A chiller's 2.65 L tank of water or 50/50 glycol is filled through a neck that this cap closes by hand, 1,500 a year. The neck is 63 mm outside and 57 mm inside, with a thread of 4.23 mm pitch down its first 16 mm; a flat rubber gasket, 63.6 × 53 × 2 mm, stays in the cap and seals on the neck's rim when squeezed to 1.6 mm. The coolant swells and shrinks between -20 and +40 °C, a sight tube open to the air must show its true level, the cabinet's top is 7 mm above the rim, and an 82 mm hole must pass over the cap even when shifted 5 mm to one side.

The cap must keep splashes in but not pressure. A 1.5 mm hole in its centre lets air in and out as the coolant changes volume. Without it, pressure or suction in the tank would push the level in the open sight tube away from the true one. The top is crowned, so drips run away from the hole.

I mould it in polypropylene, which water and glycol do not attack, on a core that unscrews from the thread. The skirt reaches 14 mm below the rim and holds 14 / 4.23 = 3.3 turns. The gasket is 0.6 mm larger than the 63 mm bore, so it stays in the cap when this comes off.

The cap is 70 mm across. The shifted hole leaves 82 - 2 × 5 = 72 mm, so it passes. The crown stands 5.6 mm above the rim, below the cabinet's top. Twenty-four ribs round the skirt give wet fingers a grip.

The part in CadQuery (millimetres):

```python
"""Cap."""

import math

import cadquery as cq

NECK_D = 63
CAP_SKIRT = 14
SEALED = 1.6

r, top = NECK_D / 2, SEALED + 2.5

# both faces of the dome fall 2 mm from the axis to r - 5
dome_r = ((r - 5) ** 2 + 2**2) / (2 * 2)
half = math.asin((r - 5) / dome_r) / 2
mid_x, mid_drop = dome_r * math.sin(half), dome_r * (1 - math.cos(half))

cap = (
    cq.Workplane("XZ")
    .moveTo(0, top + 1.5)
    .threePointArc((mid_x, top + 1.5 - mid_drop), (r - 5, top - 0.5))
    .lineTo(r - 3, top + 1)
    .lineTo(r + 1, top + 1)
    .lineTo(r + 2.2, top)
    .lineTo(r + 2.5, 2 - CAP_SKIRT)
    .lineTo(r + 3.5, 2 - CAP_SKIRT)
    .lineTo(r + 3.5, -CAP_SKIRT)
    .lineTo(r, -CAP_SKIRT)
    .lineTo(r, SEALED)
    .lineTo(r - 5, SEALED)
    .threePointArc((mid_x, SEALED + 2 - mid_drop), (0, SEALED + 2))
    .close()
    .revolve(360, (0, 0, 0), (0, 1, 0))
)

# grip ribs
rib = cq.Solid.makeCone(1.2, 0.8, CAP_SKIRT + 3)
ribs = (
    cq.Workplane("XY", origin=(0, 0, -CAP_SKIRT))
    .polarArray(r + 2.1, 0, 360, 24)
    .eachpoint(lambda loc: rib.moved(loc), useLocalCoordinates=True)
)
cap = cap.union(ribs)

# lets the coolant expand and the gauge read true
cap = cap.cut(cq.Workplane("XY").circle(0.75).extrude(top + 3))

result = cap
```
